Two push switches sit on a small board under the top of a floor-cleaning robot. Please design what the finger presses.

Datum: the board's upper face is z = 0, with the origin midway between the switches. They are at x = ±13 mm, and each must be met at z = 5.4 mm without preload. The shell's underside is at z = 6.4 mm. Over each switch it has a 14 mm hole up to z = 9.9 mm, followed by a 13.5 mm hole in the top plate. The outer face is at z = 12.4 mm, and the keys should end flush with it.

Posts of 5 mm diameter at x = ±31 mm carry the board, which is 26 mm wide. The top gets wiped with wet cloths, and drips must not reach the board through the holes. We build 100,000 robots a year, with one set of keys each.

The keys must move, return and keep water out, so I make both in one piece of silicone, pressed in a closed mould. It needs no springs or separate seal.

A skirt of 50 × 22 mm fills the 6.4 mm between board and shell, which holds the piece without fixings and clears both posts. Its walls are 1.5 mm thick. The roof of the skirt is 1 mm thick and closes the holes from below; it bends when a key goes down. If the skirt were just as high as its gap, nothing would press the roof against the shell, and drips could creep between them and over the edge to the board. So the skirt's walls, when free, reach 0.3 mm lower, to z = -0.3 mm, and it is 6.7 mm high in all; the board, screwed to its posts, squeezes the walls by up to 4.5% and presses the roof's rim against the shell.

Each key is 13 mm across at its root and 12.8 mm at the top, so it has about 0.3 mm of room all round in the plate. It ends at z = 12.4 mm. A 10 mm hollow leaves 2 mm of silicone under the finger. In its middle a 3.5 mm plunger reaches down to z = 5.4 mm, where the switch is met.

The part in build123d (millimetres):

```python
"""Keypad."""

from build123d import *

SIDES = (1, -1)  # left, right
DRAFT = 1.0


def both(*points):
    return [(s * x, y) for x, y in points for s in SIDES]


HEIGHT = 97
CEILING = 91
BOARD_T = 1.6
KEY_X = 13
KEY_D = 13
KEY_BOARD_Z = 83
SQUEEZE = 0.3  # the skirt, drawn free, is higher than its gap by this, so that the board presses the roof's rim against the shell


def rect(x0, x1, y0, y1, r=0, grow=0):
    w, h = abs(x1 - x0) + 2 * grow, abs(y1 - y0) + 2 * grow
    with BuildSketch() as s:
        with Locations(((x0 + x1) / 2, (y0 + y1) / 2)):
            RectangleRounded(w, h, r + grow if r + grow > 0.2 else 0.6) if r else Rectangle(w, h)
    return s.sketch


def oblong(at, w, h, r=0, angle=0):
    return Pos(*at) * Rot(0, 0, angle) * rect(-w / 2, w / 2, -h / 2, h / 2, r)


def discs(points, d):
    with BuildSketch() as s:
        with Locations(*points):
            Circle(d / 2)
    return s.sketch


def pad(sketch, start, end, taper=DRAFT, on=Plane.XY, mode=Mode.ADD, mitred=False, r=0):
    """Extrudes a sketch from one level to another; it narrows toward the end, whose edge has the radius r. Mitred, its inside corners stay sharp."""
    with BuildPart() as feature:
        extrude([f if f.normal_at().Z > 0 else -f for f in sketch.faces()], abs(end - start), taper=0 if mitred else taper)
        if mitred:
            draft(feature.faces().sort_by(Axis.Z)[1:-1], Plane.XY, taper)
        if r:
            fillet(feature.faces().sort_by(Axis.Z)[-1].edges(), r)
    solid = feature.part if end > start else feature.part.mirror(Plane.XY)
    add(solid.moved(Location(on.offset(start))), mode=mode)


def pocket(sketch, start, end, taper=DRAFT, on=Plane.XY, mitred=False, r=0):
    pad(sketch, start, end, taper, on, Mode.SUBTRACT, mitred, r)


top = CEILING - KEY_BOARD_Z - BOARD_T
with BuildPart() as p:
    pad(oblong((0, 0), 2 * KEY_X + 24, 22, 4), -SQUEEZE, top)
    pad(discs(both((KEY_X, 0)), KEY_D), top, top + HEIGHT - CEILING)
    pocket(oblong((0, 0), 2 * KEY_X + 21, 19, 2.5), -SQUEEZE, top - 1)
    pocket(discs(both((KEY_X, 0)), KEY_D - 3), top - 1, top + 4)
    pad(discs(both((KEY_X, 0)), 3.5), top + 4, top - 1)

result = p.part
```
